A robot's forearm is open on its right side, where a motor's rear end and several leads show. It needs a lid.

Datum: the wrist axis on the forearm's flat right face, x forward, z up.
- The face has a rounded front about the axis. The opening runs from x -126.5 to -60.5 and is about 74 mm high.
- M3 threads: (39, 0), (-21, ±38), (-128.5, ±33).
- A 38 mm motor, centred at x -82.4, ends 0.5 mm beyond the face. Leads crossing it reach 11.5 mm out, between x -95 and -56.
- A lead coupling 7 mm high lies at (-48, -9).
- Round the wrist axis, more leads and a clip lie on the face, up to 6.3 mm out.
- The elbow's front face is at x -135, and the forearm turns against it.
- Indoor use. Fitters open it with a screwdriver.
- 1,500 a year.

Only the motor's end needs height, so I keep the lid low and raise it there. The main shell stands about 9 mm off the face, and its 7 mm of room inside clears the leads and the clip at the wrist. A bulge over the motor and the coupling stands 15 mm out. With a 2 mm wall, its inside is 13 mm from the face, 1.5 mm above the highest lead. Raising the whole lid to that height would thicken the forearm at the wrist for nothing.

The rear edge ends at x -133.6, 1.4 mm short of the turning elbow. The front follows the wrist with a 43 mm radius.

The front screw is only 4 mm from that edge. A closed 6.4 mm well would leave a sliver of 0.8 mm, so every well is open toward the nearest edge.

It is moulded in PC-ABS. The bulge slopes on all sides and its edges are rounded, so it leaves the mould without slides.

CAD program (CadQuery, mm):

```python
"""Right forearm cover.

x points forward, y left and z up. The wrist axis stands at x = 255, z = 0, and the forearm's right face at y = -36.5.
"""

import math
import cadquery as cq

FOREARM = 255
FORE, AFT, UP, DOWN = (1, 0, 0), (-1, 0, 0), (0, 0, 1), (0, 0, -1)
CLEARANCE = {3: 3.4}

COVER_SEAT = 2.2
FORK_COVER_ROWS = [(116, 39.5, 10.8), (190, 41.5, 10.7), (FOREARM, 43, 10.6)]  # x, half height, half width
FULL = 0.62
FORK_COVER_SPOTS = [(294, 0), (234, 38), (234, -38), (126.5, 33), (126.5, -33)]
FORK_REAR = 121
FORK_RIGHT = -36.5
BULGE_EDGE = 5
BULGE_TOP, BULGE, BULGE_FOOT = -51.5, [(134, 25, 8), (134, -29, 8), (208, -29, 26.5), (208, 25, 26.5)], [(129.5, 30, 9), (129.5, -33, 9), (235, -34, 32), (235, 32, 32)]
ROUND = [(1, 0), (1, 0.3314), (0.8657, 0.6314), (0.6314, 0.8657), (0.3314, 1), (0, 1)]
SQUARE = [(1, 0), (1, 0.9), (1, 1), (1, 1), (0.9, 1), (0, 1)]
DRAFT, FAR = 1.5, 600


def quarters(row, y):
    """The four curves of a section, in order round it. Full sections lean in from the parting at y, for draft."""
    x, reach, width = row
    poles = [(a + (c - a) * FULL, b + (d - b) * FULL) for (a, b), (c, d) in zip(ROUND, SQUARE)]
    lean = math.tan(math.radians(DRAFT)) * FULL
    edges = []
    for up, left, step in ((1, 1, 1), (-1, 1, -1), (-1, -1, 1), (1, -1, -1)):
        points = [cq.Vector(x, y + left * v * width, up * u * (reach - lean * v * width)) for u, v in poles]
        edges.append(cq.Edge.makeBezier(points[::step]))
    return edges


def even(rows, count):
    """Rows at even steps, on curves that pass through the given ones and never overshoot them."""
    pairs = list(zip(rows, rows[1:]))
    steps = [math.hypot(a[0] - b[0], a[1] - b[1], a[1] - b[1], a[2] - b[2]) for a, b in pairs]
    rates = [[(v - u) / h for u, v in zip(a, b)] for (a, b), h in zip(pairs, steps)]
    slopes = [rates[0], *([2 * p * q / (p + q) if p * q > 0 else 0 for p, q in zip(a, b)] for a, b in zip(rates, rates[1:])), rates[-1]]
    out = []
    for i in range(count):
        s, k = i * sum(steps) / (count - 1), 0
        while k < len(steps) - 1 and s > steps[k]:
            s, k = s - steps[k], k + 1
        t, h = s / steps[k], steps[k]
        out.append([(1 + 2 * t) * (1 - t) ** 2 * a + t * (1 - t) ** 2 * h * p + t * t * (3 - 2 * t) * b + t * t * (t - 1) * h * q
                    for a, b, p, q in zip(rows[k], rows[k + 1], slopes[k], slopes[k + 1])])
    return out


def body(rows, count, wall, y):
    """A smooth solid lofted through rows, smaller by wall all round. The front end closes round about the wrist's axis."""
    rows = even([(x, reach - wall, width - wall) for x, reach, width in rows], count)
    sections = [quarters(row, y) for row in rows]
    loft = cq.Solid.makeLoft([cq.Wire.assembleEdges(edges) for edges in sections])

    left, right = sections[-1][0], sections[-1][3]
    half = cq.Wire.assembleEdges([left, cq.Edge.makeLine(left.endPoint(), right.startPoint()), right])
    x = rows[-1][0]
    barrel = cq.Solid.revolve(half, [], 180, cq.Vector(x, 0, 0), cq.Vector(x, 1, 0))

    faces = cq.Workplane(obj=loft).faces("not >X").vals() + cq.Workplane(obj=barrel).faces("not %PLANE").vals()
    return cq.Workplane(obj=cq.Solid.makeSolid(cq.Shell.makeShell(faces)).fix())


def outline(corners):
    """A flat wire through (u, v, radius) corners."""
    face = cq.Face.makeFromWires(cq.Wire.makePolygon([cq.Vector(u, v, 0) for u, v, _ in corners], close=True))
    for u, v, radius in corners:
        corner = min(face.Vertices(), key=lambda vertex: (vertex.Center() - cq.Vector(u, v, 0)).Length)
        face = face.fillet2D(radius, [corner])
    return face.outerWire()


def turned(section):
    """A solid of revolution through (radius, height) corners, with its height to the right."""
    return (
        cq.Workplane("XY")
        .polyline([(r, -h) for r, h in section])
        .close()
        .revolve(360, (0, 0, 0), (0, 1, 0))
        .rotate((0, 0, 0), (0, 1, 0), 20)
    )


def bulge(wall):
    wires = []
    for y, corners in ((FORK_RIGHT - 5 + wall, BULGE_FOOT), (BULGE_TOP + wall, BULGE)):
        wire = outline(corners)
        if wall:
            wire = wire.offset2D(-wall * 0.8)[0]
        wires.append(wire.moved(cq.Plane.named("XZ", (0, y, 0)).location))
    return cq.Workplane(obj=cq.Solid.makeLoft(wires, True)).faces("<Y").edges().fillet(BULGE_EDGE - wall)


def shell(wall):
    rear, top = FORK_REAR + 0.4 + wall, FORK_RIGHT - (9.5 - wall)
    prism = (
        cq.Workplane("XY", origin=(0, 0, -60))
        .polyline([(rear - 0.2, FORK_RIGHT + 4), (rear + 0.5, top), (FAR, top - 1), (FAR, FORK_RIGHT + 4)])
        .close()
        .extrude(120)
        .edges(cq.selectors.NearestToPointSelector((rear + 0.5, top, 0)))
        .fillet(6 - wall)
    )
    # the bulge over the motor's end and its leads
    return body(FORK_COVER_ROWS, 6, wall, FORK_RIGHT + 1.5).intersect(prism).union(bulge(wall))


height = 30
well = turned([(0, -1), (CLEARANCE[3] / 2, -1), (CLEARANCE[3] / 2, COVER_SEAT), (3.2, COVER_SEAT), (3.2 + height / 40, height), (0, height)])
boss = turned([(0, -3), (9.4 / 2, -3), ((9.4 + height / 16) / 2, height), (0, height)])

beyond = cq.Workplane("XZ", origin=(0, FORK_RIGHT, 0)).rect(2 * FAR, 2 * FAR).extrude(-20)
outside = shell(0).cut(beyond)
inside = shell(2)

# Screw wells, each open to the nearest edge, and a boss round each
for (x, z), way in zip(FORK_COVER_SPOTS, [FORE, UP, DOWN, AFT, AFT]):
    mouth = cq.Plane(origin=(x, FORK_RIGHT - COVER_SEAT, z), xDir=way, normal=(0, -1, 0))
    notch = cq.Workplane(mouth).center(5.2, 0).rect(9, 5.6).extrude(12, taper=-2)
    outside = outside.cut(well.translate((x, FORK_RIGHT, z))).cut(notch)
    inside = inside.cut(boss.translate((x, FORK_RIGHT, z)))

result = outside.cut(inside)
```
